This piece joins a toy robot's arm to its trunk, so that a child can swing the arm all round at the shoulder and spread it by 80 degrees. From the point where the shoulder axis crosses the hinge pin, the trunk's wall lies 3.0 to 5.5 mm inboard; it closes in two halves round a 6.6 mm hole, where a 5 x 1 O-ring gives the friction. Outside the wall, 9.8 mm is free across. The arm's tongue is 3.6 mm thick with a 2.5 mm radius round a 1.5 mm pin with a 2.2 mm head, and a rubber ring brings it to 4.0. With the arm hanging, the tongue's edges slope 57 and 72 degrees below the outward horizontal. A 5 N push may act 23 mm outboard of the pin, and 400,000 pieces are needed yearly.

Two crossed axes in under 10 mm call for a round-ended body with a stub on one side and a fork on the other. It is moulded in ABS, parted through its axis, with one slide for the fork and one for the stub's core.

The 6.4 mm stub ends in an 8 mm flange, which the closing wall traps with 0.3 mm of end play. A 1.3 mm wide groove, 5 mm across at its floor, puts the O-ring mid-wall, where the hole squeezes it by 0.2.

The fork is 3.8 mm wide, so it squeezes the tongue's ring by 0.2 as well; its tips flare at 25 degrees to lead that ring in. The slot's two end walls stop the arm at 0 and 80 degrees.

The pin presses into 1.48 mm holes, with its head sunk. At the groove the 5 N push gives 5 x 27 / 11.4 mm³ = 12 MPa, well inside ABS.

CAD program (build123d, mm):

```python
"""Knuckle."""

import math
from build123d import *

FRONT, REAR = -1, 1
RIB = 1.0
DRAFT = 0.7
FIT = 0.1  # a side, round a piece that only lies in its seat
RUN = 0.2  # on the diameter of a bearing
GRIP = 0.02  # on the diameter, where a knurled steel shaft is pressed into plastic; the knurl stands 0.1 to 0.15 above that
PAD = [(14, 27, 49.2, 11.5), (18, 28.5, 47.5, 10), (20.5, 30, 46.3, 8.4), (21.4, 31, 45.8, 7.4), (21.8, 32, 45.2, 6.4)]
SHOULDER_X = 24.8
ARM_SPREAD = 80
KNUCKLE_D, KNUCKLE_BASE, KNUCKLE_TIP = 9.4, -2.9, 4.4
STUB_D, STUB_L, STUB_FLANGE_D, STUB_FLANGE_T, STUB_CORE_D, SHOULDER_WALL = 6.4, 2.8, 8, 1.1, 2.6, 2.5
SHOULDER_RING_D, CORD, RING_GROOVE_W, SQUEEZE = 5, 1, 1.3, 0.2  # O-rings give the friction that keeps an arm posed
RING_GROOVE_X = PAD[-1][0] - SHOULDER_WALL / 2 - SHOULDER_X
PIN_D = 1.5
PIN_HEAD_D = 2.2
PIN_HEAD_H = 0.5
TONGUE_R = 2.5
TONGUE_T = 3.6
RING_POCKET_H = 0.6
FORK_W = TONGUE_T - RING_POCKET_H + CORD - SQUEEZE  # the tongue lies on the front prong, the O-ring in its pocket on the rear one
FORK_FLARE_X, FORK_FLARE = 3.1, 25  # the prongs' tips lead the ring in
UPPER_ARM = [(0.3, -5), (4, -4.3), (5.2, -9), (1.4, -9)]  # x, z


def polar(centre, reach, angle):
    return centre[0] + reach * math.cos(math.radians(angle)), centre[1] + reach * math.sin(math.radians(angle))


def bearing(a, b):
    return math.degrees(math.atan2(b[1] - a[1], b[0] - a[0]))


def rod(start, end, d, draft=0):
    """A round bar or hole, d across at its start; with draft it grows toward its end."""
    way = Vector(end) - Vector(start)
    plane = Plane(start, z_dir=way)
    if draft:
        return Solid.make_cone(d / 2, d / 2 + way.length * math.tan(math.radians(draft)), way.length, plane)
    return Solid.make_cylinder(d / 2, way.length, plane)


def rod_x(centre, x0, x1, d, draft=0):
    return rod((x0, *centre), (x1, *centre), d, draft)


def rod_y(x, z, y0, y1, d, draft=0):
    return rod((x, y0, z), (x, y1, z), d, draft)


def tongue_edges(r):
    """Where the tongue's inner and outer edges leave a circle round the pin, on their way to the upper arm."""
    return [polar((0, 0), r, bearing((0, 0), corner) + way * math.degrees(math.acos(TONGUE_R / math.hypot(*corner)))) for corner, way in zip(UPPER_ARM, (-1, 1))]


def fork_slot(reach):
    """The slot that the tongue sweeps: its two ends are the arm's stops."""
    inner, outer = tongue_edges(TONGUE_R)
    hanging, spread = bearing(inner, UPPER_ARM[0]), bearing(outer, UPPER_ARM[1]) + ARM_SPREAD
    low, high = polar((0, 0), TONGUE_R + FIT, hanging - 90), polar((0, 0), TONGUE_R + FIT, spread + 90)
    with BuildPart() as slot:
        with BuildSketch(Plane.XZ):
            with BuildLine():
                ThreePointArc(high, (-TONGUE_R - FIT, 0), low)
                Polyline(low, polar(low, reach, hanging), (reach, -reach), polar(high, reach, spread), high)
            make_face()
        extrude(amount=FORK_W, both=True)
        with BuildSketch():
            mouth = polar((FORK_FLARE_X, FORK_W / 2), 2, FORK_FLARE)
            half = [(-2 * reach, FORK_W / 2), (FORK_FLARE_X, FORK_W / 2), mouth, (2 * reach, mouth[1])]
            Polygon(*[(x, -y) for x, y in half], *half[::-1], align=None)
        extrude(amount=2 * reach, both=True, mode=Mode.INTERSECT)
    return slot.part


r, stub = KNUCKLE_D / 2, KNUCKLE_BASE - STUB_L
end = stub - STUB_FLANGE_T
with BuildPart() as knuckle:
    with BuildSketch(Plane.XZ):
        with BuildLine():
            CenterArc((KNUCKLE_TIP - r, 0), r, 0, 90)
            Polyline((KNUCKLE_TIP - r, r), (KNUCKLE_BASE + 0.2, r), (KNUCKLE_BASE, r - 0.2), (KNUCKLE_BASE, STUB_D / 2), (stub, STUB_D / 2), (stub, STUB_FLANGE_D / 2),
                     (end + 0.3, STUB_FLANGE_D / 2), (end, STUB_FLANGE_D / 2 - 0.3), (end, 0), (KNUCKLE_TIP, 0))
        make_face()
        with Locations((RING_GROOVE_X, SHOULDER_RING_D / 2)):
            Rectangle(RING_GROOVE_W, r, align=(Align.CENTER, Align.MIN), mode=Mode.SUBTRACT)
    revolve(axis=Axis.X)
    add(rod_x((0, 0), end, KNUCKLE_BASE - RIB, STUB_CORE_D, -DRAFT), mode=Mode.SUBTRACT)
    add(fork_slot(KNUCKLE_D), mode=Mode.SUBTRACT)
    add(rod_y(0, 0, -r, r, PIN_D - GRIP), mode=Mode.SUBTRACT)
    add([rod_y(0, 0, side * (r - PIN_HEAD_H), side * (r + 1), PIN_HEAD_D + RUN) for side in (FRONT, REAR)], mode=Mode.SUBTRACT)

result = knuckle.part
```
